Two inductive switches tell a robot's lift where its stroke ends. They need a holder on the lift's fixed base. Datum: z from the base's top; y rearward from the face of the moving steel flag that they sense.
- Switches: M8 x 1, 40 long, lying along y, with a nut of 13 across flats on each side of the holder. They sense at up to 2 mm and shall stand 1.5 from the flag.
- Their axes are at z 64 and 124, x 0, each adjustable by 2 mm up and down.
- Base: M4 threads at x ±14, y 26.
- Behind, a frame wall stands at y 36, up to z 55.
- Above, the lift's moving plate comes down to z 137 at its lower stop.
- A small cable clip with an M3 screw sits at z 101, on the rear side.
- The robot brakes at up to 1.7 m/s²; the gap must hold.
- 300 a year.

Only 0.5 mm lies between the set gap and the sensing limit, so the bracket must be stiff from front to back. A single angle of 3 mm steel, laser-cut and bent once, is enough. With a web 44 wide, the upper switch sits on a spring of about 30 N/mm, and two switches of 15 g hardly move it.

The web stands 10 mm behind the flag, which leaves room for the front nuts. It is 135 high, which keeps it 2 mm under the lift's plate at its lowest. The foot turns rearward, away from the flag, and ends 3 mm before the frame wall.

Each switch has an upright slot, 9 wide and 13 long, for its 2 mm of setting either way. The foot's holes at ±14 lie beside the switches' nuts, so a key reaches the screws from above. The clip's M3 thread is cut in the web itself, and zinc plating protects the steel.

The part in FreeCAD (millimetres):

```python
"""Switch bracket. It stands on the lift base; its web carries the two limit switches and a cable clip.

Its origin lies on the base's top, at the web's front face: y = 0 here is y 10 from the flag.
The constants give heights above the ground, and y from the robot's middle, where the flag's face is at 120.
"""

import math

import FreeCAD as App
import Part
from FreeCAD import Vector

STROKE = 60
CLEARANCE, BASE_T = 25, 6
FLOOR = CLEARANCE + BASE_T
SHEET_T = 3
BEND_R = 3
LIFT_BASE_T = 25
LIFT_TOP = FLOOR + LIFT_BASE_T
FLAG_Z = 120
SWITCH_Y = 130
SWITCH_FOOT = [(-14, 146), (14, 146)]
SWITCH_Z, SWITCH_SETTING, SWITCH_CLIP_Z = (FLAG_Z, FLAG_Z + STROKE), 2, 157  # each switch is set up or down in its slot
CLEAR = {3: 3.4, 4: 4.5, 5: 5.5, 6: 6.6, 8: 9, 10: 11}


def bent_section(x, top, foot, t, r):
    """The section of a bent strip, at x: its outer face runs down the z axis and out along y."""
    c = r + t  # the bend's centre, in y and z
    outer, inner = c - c * math.sqrt(0.5), c - r * math.sqrt(0.5)
    edges = [
        Part.LineSegment(Vector(x, 0, top), Vector(x, 0, c)),
        Part.Arc(Vector(x, 0, c), Vector(x, outer, outer), Vector(x, c, 0)),
        Part.LineSegment(Vector(x, c, 0), Vector(x, foot, 0)),
        Part.LineSegment(Vector(x, foot, 0), Vector(x, foot, t)),
        Part.LineSegment(Vector(x, foot, t), Vector(x, c, t)),
        Part.Arc(Vector(x, c, t), Vector(x, inner, inner), Vector(x, t, c)),
        Part.LineSegment(Vector(x, t, c), Vector(x, t, top)),
        Part.LineSegment(Vector(x, t, top), Vector(x, 0, top)),
    ]
    return Part.Face(Part.Wire([e.toShape() for e in edges]))


def upright_slot(z, travel, d):
    """A slot through the web, centred at height z."""
    r, low, high = d / 2, z - travel / 2, z + travel / 2
    edges = [
        Part.LineSegment(Vector(r, 0, low), Vector(r, 0, high)),
        Part.Arc(Vector(r, 0, high), Vector(0, 0, high + r), Vector(-r, 0, high)),
        Part.LineSegment(Vector(-r, 0, high), Vector(-r, 0, low)),
        Part.Arc(Vector(-r, 0, low), Vector(0, 0, low - r), Vector(r, 0, low)),
    ]
    face = Part.Face(Part.Wire([e.toShape() for e in edges]))
    return face.extrude(Vector(0, SHEET_T, 0))


SWITCH_CLIP_HOLE = Vector(0, 0, SWITCH_CLIP_Z - LIFT_TOP)

top = SWITCH_Z[1] + 11 - LIFT_TOP
foot = SWITCH_FOOT[0][1] + 7 - SWITCH_Y
bracket = bent_section(-22, top, foot, SHEET_T, BEND_R).extrude(Vector(44, 0, 0))

cuts = [upright_slot(z - LIFT_TOP, 2 * SWITCH_SETTING, CLEAR[8]) for z in SWITCH_Z]
cuts.append(Part.makeCylinder(3 / 2, SHEET_T, SWITCH_CLIP_HOLE, Vector(0, 1, 0)))
for x, y in SWITCH_FOOT:
    cuts.append(Part.makeCylinder(CLEAR[4] / 2, SHEET_T, Vector(x, y - SWITCH_Y, 0)))

result = bracket.cut(cuts)
Part.show(result)
```
